In a stacked XY table this plate is the carriage of the lower slide and carries the whole upper slide, square to it. From its centre, with x along the travel, it rests on four guide blocks 63 wide at (±70, ±75), each with M6 threads on 40 x 53, and holds a nut housing at x = 25 by M6 threads on 30 x 60 and two 6 mm dowels at y = ±30; the housing's packed seat is 78 wide and lies 4 mm above the block tops, and bearing housings 56 wide pass 2 mm above them. The upper bed offers M8 slot nuts on lines x = ±86.5 and two 6 mm holes at y = ±100, with screws reached only from below, past a lower bed 215 wide; a grease gun needs the 50 mm on the motor side of centre, the ends must stay within x = ±110, and a stall puts 5.1 kN at 112 mm above the blocks, up to 113 mm off centre. 200 a year, indoors.

At 200 a year, milling from 30 mm 6061-T6 plate in two set-ups needs no special tooling; the plate is then anodised.

It is 18 thick. A channel 80 wide and 4 deep underneath clears the bearing housings by 2 mm and seats the nut housing, leaving 14 above it. Beside the channel, a rib 3 high has its outer face 43.5 from the centre, where the inner sides of one rail's blocks lie. Pressing it against them aligns the plate. Its middle 110 mm is cut away for the grease gun.

The width of 258 puts the M8 screws at y = ±118. Their 14 mm counterbores start 3.5 mm outside the lower bed, so a straight driver reaches them. A dowel and a diamond pin at y = ±100 stand on a line square to the rib. The diamond pin tolerates spacing error but still stops rotation. The length of 218 keeps the ends within their limit.

The part in CadQuery (millimetres):

```python
"""Cross plate."""

import cadquery as cq

CLEARANCE = {5: 5.5, 6: 6.6, 8: 9}
COUNTERBORE = {5: 9.5, 6: 11, 8: 14}
EDGE = 0.5  # edge breaks and lead-ins
DOWEL_D = 6
DIAMOND_SHANK_D = 4
GRIP = 0.02
SLOT_Y = 86.5
RAIL_SPAN = 150
BLOCK_SPAN = 140
BLOCK_W = 63
BLOCK_HOLES_X = 40
BLOCK_HOLES_Y = 53
PLATE_L = 218
CROSS_W = 258
PLATE_T = 18
TUNNEL_W, TUNNEL_H = 80, 4  # the channel that clears the bearing housings
DATUM_L, DATUM_H = 192, 3  # the rib beside the channel that the master rail's two blocks bear on
DATUM_GAP = 110  # the rib's middle is cut away, so that a grease gun's coupler, 15.5 x 38, goes onto the nut's nipple
PLATE_SINK = 7
CROSS_SCREW_SPAN = 236
CROSS_SINK = 11
CROSS_DOWEL_SPAN = 200
NUT_OFFSET, NUT_HOLES_X, NUT_HOLES_Y = 25, 30, 60
DATUM_Y = (RAIL_SPAN - BLOCK_W) / 2


def grid(a, b, at=(0, 0)):
    """The corners of a rectangle a x b."""
    return [(at[0] + i * a / 2, at[1] + j * b / 2) for i, j in ((-1, -1), (1, -1), (1, 1), (-1, 1))]


SIDES = (-1, 1)
BLOCK_CENTRES = grid(BLOCK_SPAN, RAIL_SPAN)
BLOCK_POINTS = [p for centre in BLOCK_CENTRES for p in grid(BLOCK_HOLES_X, BLOCK_HOLES_Y, centre)]
NUT_POINTS = grid(NUT_HOLES_X, NUT_HOLES_Y)
NUT_DOWELS = [(0, s * NUT_HOLES_Y / 2) for s in SIDES]
PLATE_NUT_POINTS = [(NUT_OFFSET + x, y) for x, y in NUT_POINTS]
PLATE_NUT_DOWELS = [(NUT_OFFSET + x, y) for x, y in NUT_DOWELS]
CROSS_POINTS = grid(2 * SLOT_Y, CROSS_SCREW_SPAN)
CROSS_DOWEL, DIAMOND_PIN = [(0, s * CROSS_DOWEL_SPAN / 2) for s in SIDES]


def top(z):
    return cq.Workplane("XY", origin=(0, 0, z))


def under(z):
    return cq.Workplane(cq.Plane(origin=(0, 0, z), xDir=(1, 0, 0), normal=(0, 0, -1)))


def screw_holes(body, plane, points, m, sink):
    return body.copyWorkplane(plane).pushPoints(points).cboreHole(CLEARANCE[m], COUNTERBORE[m], sink)


def dowel_holes(body, plane, points, d):
    return body.copyWorkplane(plane).pushPoints(points).cskHole(d - GRIP, d - GRIP + 2 * EDGE, 90)


def carriage_plate(width):
    """The plate with the channel and the datum rib underneath, and the holes for four blocks and the nut housing."""
    channel = cq.Workplane("XY").box(PLATE_L, TUNNEL_W, TUNNEL_H, centered=(True, True, False))
    rib = (
        cq.Workplane("XY", origin=(0, 0, -DATUM_H))
        .pushPoints([(s * (DATUM_L + DATUM_GAP) / 4, TUNNEL_W / 2) for s in SIDES])
        .box((DATUM_L - DATUM_GAP) / 2, DATUM_Y - TUNNEL_W / 2, DATUM_H, centered=(True, False, False))
    )
    plate = (
        cq.Workplane("XY")
        .box(PLATE_L, width, PLATE_T, centered=(True, True, False))
        .edges(">Z")
        .chamfer(EDGE)
        .cut(channel)
        .union(rib)
        .edges("<Z")
        .edges(">Y")
        .chamfer(EDGE)
    )
    plate = screw_holes(plate, top(PLATE_T), BLOCK_POINTS + PLATE_NUT_POINTS, 6, PLATE_SINK)
    return dowel_holes(plate, top(PLATE_T), PLATE_NUT_DOWELS, DOWEL_D)


plate = carriage_plate(CROSS_W)
plate = screw_holes(plate, under(0), CROSS_POINTS, 8, CROSS_SINK)
for point, d in ((CROSS_DOWEL, DOWEL_D), (DIAMOND_PIN, DIAMOND_SHANK_D)):  # their line is square to the rib
    plate = dowel_holes(plate, top(PLATE_T), [point], d)

result = plate
```
